- Keeps a roller cage on its eccentric in a robot gearbox, and spaces a bearing from that eccentric.
- Passes over a 22.02 mm journal and sits where it is undercut to 21.4 mm, between the end of a 36 mm eccentric and a tapered bearing's cone, 36.6 mm across. These faces stand 1 mm apart.
- The eccentric and its cage are 2 mm off the journal's axis. The cage is 38.3 mm inside and 47.7 mm outside, and rubs lightly on the washer.
- The cage runs in a disc with a 50 mm bore, also 2 mm off the axis. The washer must not touch this disc.
- Turns with the crank at 600 r/min, in grease.
- The bearing's preload passes through it, so both faces must be parallel.
- Six per gearbox: 30,000 a year.

A flat ring does the whole job, and at 30,000 a year it is blanked from strip. The cage rubs on one face and a bearing clamps the other, so the steel is O1, hardened and then ground flat to 1 mm.

The outside diameter has a narrow window. On the side where the cage stands farthest out, its inner edge is 19.15 + 2 = 21.15 mm from the journal's axis. On the opposite side the disc's bore comes in to 25 - 2 = 23 mm. A radius of 22 mm, when centred, overlaps the cage by at least 0.8 mm and clears the disc by 1 mm. In the undercut the washer can shift by 0.55 mm, which uses up neither.

The 22.5 mm bore slips over the journal with 0.24 mm a side, so the washer drops on without pressing. It has no tab or key, because the clamped cone holds it.

The part in CadQuery (millimetres):

```python
"""Crank washer."""

import cadquery as cq

WASHER_BORE, WASHER_D, WASHER_T = 22.5, 44, 1
bore = WASHER_BORE
d = WASHER_D
thickness = WASHER_T

result = cq.Workplane("XY").circle(d / 2).circle(bore / 2).extrude(thickness)
```
